- Hangs a linear motor's coil under a carriage plate, passes on its thrust and helps to cool it.
- Datum: the centre of the coil's flat rear face; x along the travel, y toward the coil's blade, z away from the plate.
- Coil face: 300 x 32 mm. M5 threads at (x, z) = (-138.5, -12), (138.5, -12), (-138.5, 12) and (0, 12), screwed from behind.
- Plate: its face lies at z = -17. Screws come through it: M5 at x = 0, y = -13 and -25; M3 at x = ±74, y = -3.5.
- Behind the coil face, 35 mm is free up to the rail blocks.
- Thrust: 220 N along x, either way, acting about 40 mm in front of the face.
- Heat: up to 150 W in the coil, partly carried off by air inside it.
- 60 a year.

The mount must be stiff, light and a good conductor, so it is milled from 6061 and black anodised. A 7 mm back plate covers the whole coil face. Six slots, 6 mm wide and 4 mm deep, add about 5,400 mm² to its 9,600 mm² of rear surface.

A post runs back from its middle, to 31 mm behind the coil face, with a 9 mm web on an 18 mm foot. The two M5 screws enter it from the plate, in holes 10 mm deep.

The thrust passes about 59 mm in front of these screws, which makes 13 N·m of twist. Two heels, 148 mm apart, take it as some 90 N each and are held by the M3 screws. Only foot and heels touch the carriage plate; the rest stands 1 mm clear, so few faces need to be true.

Three coil screws sink 5 mm into the back plate. The fourth lies just past the post's free edge, so that edge is cut back there to let screw and key in.

CAD program (OpenSCAD, mm):

```openscad
// Coil mount. About the middle of the face that takes the coil.

$fn = 96;

CLEAR = 5.5;  // M5, ISO 273, medium
COUNTERBORE = 9.5;  // for ISO 4762 heads
SINK = 5;
TAP_DEEP_M3 = 7;
TAP_DEEP_M5 = 10;
COIL_L = 300;
COIL_H = 32;
COIL_LIFT = 1;
COIL_SCREWS = [[-138.5, -12], [138.5, -12], [-138.5, 12], [0, 12]];
MOUNT_T = 7;
MOUNT_R = 3;
FIN_FROM = 21;
FIN_TO = 130;
FIN_Z = 4;
FIN_PITCH = 8;
FIN_GAP = 6;
FIN_DEEP = 4;
POST_W = 9;
POST_L = 31;
POST_TOP = 9.5;
FOOT_W = 18;
FOOT_H = 5;
FOOT_SCREWS = [-13, -25];
HEEL_AT = 74;
HEEL_W = 12;
KEY_ROOM = [11, 18, 1.2];  // the post has a step for the middle screw, and ends below its key
FOOT_Z = -COIL_H / 2 - COIL_LIFT;
KEY_FLOOR = COIL_SCREWS[3][1] - COUNTERBORE / 2;
HEELS = [for (x = [-HEEL_AT, HEEL_AT]) [x, -MOUNT_T / 2]];
eps = 0.01;

module rounded(l, w, r) {
    hull()
        for (x = [-1, 1], y = [-1, 1])
            translate([x * (l / 2 - r), y * (w / 2 - r)])
                circle(r);
}

module plate_profile() {
    rounded(COIL_L, COIL_H, MOUNT_R);
    for (x = [-HEEL_AT, HEEL_AT])
        translate([x, -COIL_H / 2])
            square([HEEL_W, 2 * COIL_LIFT], center = true);
}

module post_profile() {
    difference() {
        translate([-FOOT_W / 2, FOOT_Z])
            square([FOOT_W, POST_TOP - FOOT_Z]);
        for (side = [-1, 1])
            translate([side * (POST_W + FOOT_W) / 2, FOOT_Z + FOOT_H + COIL_H / 2])
                rounded(FOOT_W, COIL_H, (FOOT_W - POST_W) / 2);
    }
}

module fin_gaps() {
    for (side = [-1, 1], row = [-1:1])
        translate([side * (FIN_FROM + FIN_TO) / 2, FIN_Z + row * FIN_PITCH])
            rounded(FIN_TO - FIN_FROM, FIN_GAP, FIN_GAP / 2);
}

module key_room() {
    translate([0, SINK - MOUNT_T - KEY_ROOM[1] / 2])
        rounded(KEY_ROOM[0], KEY_ROOM[1], KEY_ROOM[2]);
}

module coil_screws() {
    for (p = COIL_SCREWS)
        translate([p[0], p[1], -eps])
            cylinder(d = CLEAR, h = MOUNT_T);
    for (i = [0:2])
        translate([COIL_SCREWS[i][0], COIL_SCREWS[i][1], MOUNT_T - SINK])
            cylinder(d = COUNTERBORE, h = SINK + eps);
}

difference() {
    rotate([90, 0, 0]) {
        linear_extrude(MOUNT_T) plate_profile();
        linear_extrude(POST_L) post_profile();
    }

    rotate([90, 0, 0]) {
        translate([0, 0, MOUNT_T - FIN_DEEP])
            linear_extrude(FIN_DEEP + eps) fin_gaps();
        coil_screws();
    }

    translate([0, 0, KEY_FLOOR])
        linear_extrude(COIL_H) key_room();

    for (y = FOOT_SCREWS)
        translate([0, y, FOOT_Z - eps])
            cylinder(d = 5, h = TAP_DEEP_M5 + eps);
    for (p = HEELS)
        translate([p[0], p[1], FOOT_Z - eps])
            cylinder(d = 3, h = TAP_DEEP_M3 + eps);
}
```
